A person closes a DN250 valve with this wheel, often in gloves. It sits on a 44 mm spindle shoulder and is turned by a 27 mm square that rises 41 mm from there; a 48.5 mm washer and an M24 nut hold it from above. Ordinary running takes 96 N m and should need no more than 400 N at the rim. For the hardest closing a crew puts a wheel key on it, up to 480 N m, and may lean on a single spoke. The valve's neighbours leave 620 mm of width, and the yoke ends 80 mm below the shoulder. It stands outdoors or in wet plant rooms. We plan on 400 a year.

96 N m at 400 N asks for a radius of at least 240 mm. The wheel is 552 mm across, which brings the force down to about 350 N and leaves room at the sides.

It is ductile iron, sand cast flat and painted. Rim, spokes and hub are all widest at one level, so the mould parts on a plane. The rim is 34 mm wide, with 42 notches 4 mm deep for grip. It is rounded for the hand, to 8 mm underneath and 13 mm above; left sharp, its two upper edges would bite into a hand that pulls with 350 N.

Six spokes taper from 36 to 28 mm in width. If one alone took the key's 480 N m, about 1,740 N at the rim, it would see roughly 120 MPa beside the hub, which ductile iron bears.

The hub is 100 mm across and 43 mm high, 2 mm more than the square, so the nut clamps the hub and not the spindle's end. Its 27.2 mm square hole is broached.

The part in CadQuery (millimetres):

```python
"""Handwheel."""

import math
import cadquery as cq

SQUARE_HOLE = 27.2
WHEEL_D, RIM_W, RIM_Z, RIM_UNDER, RIM_OVER, RIM_ROUND = 552, 34, 35, 8, 22, 13  # RIM_Z: its widest line
WHEEL_HUB_D, WHEEL_HUB_H, SPOKE_BLEND = 100, 43, 3
NOTCHES, NOTCH_R, NOTCH_DEPTH = 42, 14, 4
SPOKES = 6
SPOKE = [(36, 36, 21, 4), (110, 34, 18, 4), (185, 30, 12, 7), (259, 28, 4.5, 16)]  # radius, width, under and over RIM_Z


def turned(*section):
    """A ring or shaft about z from its half section."""
    return cq.Workplane("XZ").polyline(section).close().revolve(360, (0, 0), (0, 1))


def spoke_section(radius, width, under, over):
    """Outline of a spoke at a radius, one closed curve with its seam on the -y side."""
    outline = (
        cq.Workplane("YZ", origin=(radius, 0, 0))
        .moveTo(-width / 2, RIM_Z)
        .spline([(0, RIM_Z + over), (width / 2, RIM_Z)], tangents=[(0, over), (0, -over)], includeCurrent=True)
        .spline([(0, RIM_Z - under), (-width / 2, RIM_Z)], tangents=[(0, -under), (0, under)], includeCurrent=True)
        .close()
        .val()
    )
    smooth = cq.Face.makeFromWires(outline).clean().outerWire()
    return smooth if smooth.Vertices()[0].Y < 0 else smooth.mirror("XZ")


def wheel_blank():
    """Notched rim, dished spokes and hub, all widest at RIM_Z."""
    hub, outer, inner = WHEEL_HUB_D / 2, WHEEL_D / 2, WHEEL_D / 2 - RIM_W
    spoke = cq.Solid.makeLoft([spoke_section(*section) for section in SPOKE])
    rim = (
        cq.Sketch()
        .polygon([
            (inner, RIM_Z - RIM_UNDER),
            (outer, RIM_Z - RIM_UNDER),
            (outer - 3, RIM_Z + RIM_OVER),
            (inner + 3, RIM_Z + RIM_OVER),
            (inner, RIM_Z - RIM_UNDER),
        ])
        .vertices("<Y")
        .fillet(RIM_UNDER)
        .reset()
        .vertices(">Y")
        .fillet(RIM_ROUND)
    )
    notch = turned((0, -RIM_OVER), (NOTCH_R + 2, -RIM_OVER), (NOTCH_R, 0), (NOTCH_R + 4, RIM_OVER), (0, RIM_OVER)).val()
    notches = (
        cq.Workplane("XY", origin=(0, 0, RIM_Z))
        .polarArray(outer + NOTCH_R - NOTCH_DEPTH, 180 / NOTCHES, 360, NOTCHES)
        .eachpoint(lambda loc: notch.moved(loc), True)
    )
    spokes = cq.Workplane("XY").polarArray(0, 90, 360, SPOKES).eachpoint(lambda loc: spoke.moved(loc), True)
    wheel = (
        cq.Workplane("XZ")
        .placeSketch(rim)
        .revolve(360, (0, 0), (0, 1))
        .cut(notches)
        .union(turned((0, 0), (hub - 4, 0), (hub, RIM_Z), (hub - 1, WHEEL_HUB_H), (0, WHEEL_HUB_H)))
        .union(spokes)
    )
    joints = wheel.edges().filter(
        lambda e: e.geomType() == "BSPLINE" and inner - 5 < math.hypot(e.Center().x, e.Center().y) < inner + RIM_W / 2
    )
    return joints.fillet(SPOKE_BLEND)


result = wheel_blank().cut(
    cq.Workplane("XY").box(SQUARE_HOLE, SQUARE_HOLE, WHEEL_HUB_H, centered=(True, True, False))
)
```
